Please design the cover over the marker in a drawing toy. A parent takes it off by hand to change the marker, many times, and nothing small may fall out.

Datum: the floor of the recess in the holder's ring, z up. The recess is 18.9 mm across and 2.6 mm deep. Two slots, centred opposite each other, pass down through its 3 mm floor; each spans 73° between radii of 7.8 and 9.2 mm. From 0.7 mm below the floor the middle 30° of each slot's outer wall slopes back by 0.36 mm, fully so at 1.7 mm.

The marker is 10 mm thick, and 7.6 mm over its last 4 mm; its end rests at z = 29.1. It must be free to rise 4.5 mm and no further. A light spring presses on it: 4.2 mm outside, 3.7 mm bore, 15 mm long when fitted. It has to stay with the cover. 100,000 a year.

Three jobs meet here: a snap that a hand can undo, a seat for the spring, and a stop for the marker. One ABS moulding does them all.

The shell tapers from 18.3 to 14.6 mm over 44 mm above the ring, with a 1.1 mm wall. Two tongues at its mouth, 2.8 mm long, enter the slots. Each has a bead 0.36 mm high, ramped both ways over 1 mm, so it clicks in and pulls out again. The thin mouth springs oval as the beads pass, and the recess leaves 0.3 mm a side for that.

A cross-finned stem hangs from the top. The spring seats on a shoulder at z = 44.1. Just below, the fins are 4.0 mm across for 1 mm, which grips the 3.7 mm end coils, so the spring comes away with the cap. Further down the stem is slimmer and only guides. It ends at z = 33.6, exactly 4.5 mm above the resting marker.

CAD program (OpenSCAD, mm):

```openscad
// Pen cap.

$fn = 96;

DRAFT = 0.6;
THIN = 1.6;
ARM_Z = 60;
ARM_T = 5.6;
ARM_GAP = 0.1;
RING_RECESS = 2.6;
TUBE_L = 28.5;
TUBE_FLANGE = 2;
CAP_D = 18.3;
CAP_TOP_D = 14.6;
CAP_H = 44;
CAP_WALL = 1.1;
TONGUE_TURN = 70;
TONGUE_T = 0.95;
TONGUE_L = 2.8;
BEAD = 0.36;
BEAD_TURN = 24;
BEAD_RAMP = 1;
FLOAT = 4.5;
PEN_WIRE = 0.25;
PEN_SPRING_D = 4.2;
PEN_SPRING_L = 15;
PEN_GRIP = 0.3;  // the cap's stem opens the spring's end coils, so that the spring stays in when the cap is off
PEN_GRIP_L = 1;
MARKER_L = 90;
NIB_OUT = 16;

eps = 0.01;

STACK = ARM_T + ARM_GAP;
TUBE_Z = ARM_Z - STACK - ARM_T / 2;
RECESS_FLOOR = ARM_Z + STACK + ARM_T / 2 - RING_RECESS;
NIB_Z = TUBE_Z - TUBE_FLANGE - TUBE_L - NIB_OUT;
MARKER_TOP = NIB_Z + MARKER_L;

r = CAP_D / 2;
top_r = CAP_TOP_D / 2;
top = RING_RECESS + CAP_H;

// the domed top and its rounded rim
dome_drop = 1.4;
dome_r = (top_r^2 + dome_drop^2) / (2 * dome_drop);
rim_r = 1.2;
lean = atan((r - top_r) / (top - dome_drop - RING_RECESS));
rim_a = lean + acos((top_r * cos(lean) + (dome_r - dome_drop) * sin(lean) - rim_r) / (dome_r - rim_r));

// the stem
seat = MARKER_TOP + PEN_SPRING_L - RECESS_FLOOR;
tip = MARKER_TOP + FLOAT - RECESS_FLOOR;
coil = PEN_SPRING_D / 2 - PEN_WIRE;
grip = coil + PEN_GRIP / 2;
neck = seat - PEN_GRIP_L;

function arc(c, radius, a0, a1, n) =
    [for (i = [0 : n]) let (a = a0 + (a1 - a0) * i / n) c + radius * [cos(a), sin(a)]];

// Two opposite arcs of a solid of revolution about z through (radius, z) points.
module arcs(points, turn) {
    intersection() {
        rotate_extrude() polygon(points);
        for (a = [45, 225])
            rotate([0, 0, a])
                translate([0, 0, -TONGUE_L - 1])
                    linear_extrude(TONGUE_L + 2)
                        polygon([[0, 0], 2 * r * [cos(turn / 2), -sin(turn / 2)], 2 * r * [cos(turn / 2), sin(turn / 2)]]);
    }
}

module tongues() {
    arcs([[r - TONGUE_T, -TONGUE_L], [r, -TONGUE_L], [r, eps], [r - TONGUE_T, eps]], TONGUE_TURN);
}

// The ramped beads on the cap's tongues.
module beads() {
    end = -TONGUE_L;
    crest = end + BEAD_RAMP;
    arcs([[r - 0.5, crest + BEAD_RAMP], [r, crest + BEAD_RAMP], [r + BEAD, crest], [r, end], [r - 0.5, end]], BEAD_TURN);
}

module shell() {
    dome_c = [0, top - dome_r];
    rim_c = dome_c + (dome_r - rim_r) * [cos(rim_a), sin(rim_a)];
    dome = arc(dome_c, dome_r, rim_a, 90, 24);
    rotate_extrude()
        polygon(concat(
            [[r - CAP_WALL, 0], [r, 0], [r, RING_RECESS]],
            arc(rim_c, rim_r, lean, rim_a, 20),
            [for (i = [1 : len(dome) - 2]) dome[i]],
            [[0, top], [0, top - THIN], [top_r - CAP_WALL, top - 2.6]]
        ));
}

// A fin that narrows toward the stem's tip.
module fin(length, thickness) {
    h = top - 1 - tip;
    e = h * tan(DRAFT);
    translate([0, 0, top - 1])
        mirror([0, 0, 1])
            linear_extrude(h, scale = [1 - 2 * e / length, 1 - 2 * e / thickness])
                square([length, thickness], center = true);
}

module stem() {
    intersection() {
        union() {
            for (a = [0, 90])
                rotate([0, 0, a]) fin(10, 1.16);
        }
        rotate_extrude()
            polygon([
                [0, tip], [coil - 0.9, tip], [coil - 0.4, tip + 1], [coil - 0.25, neck - 1],
                [grip, neck], [grip, seat], [coil + 0.8, seat], [coil + 0.8, top - 1], [0, top - 1]
            ]);
    }
}

union() {
    shell();
    // the mouth springs oval as the beads on its tongues snap into the ring
    tongues();
    beads();
    // a finned stem grips the spring's end coils, guides the rest and ends the marker's float
    stem();
}
```
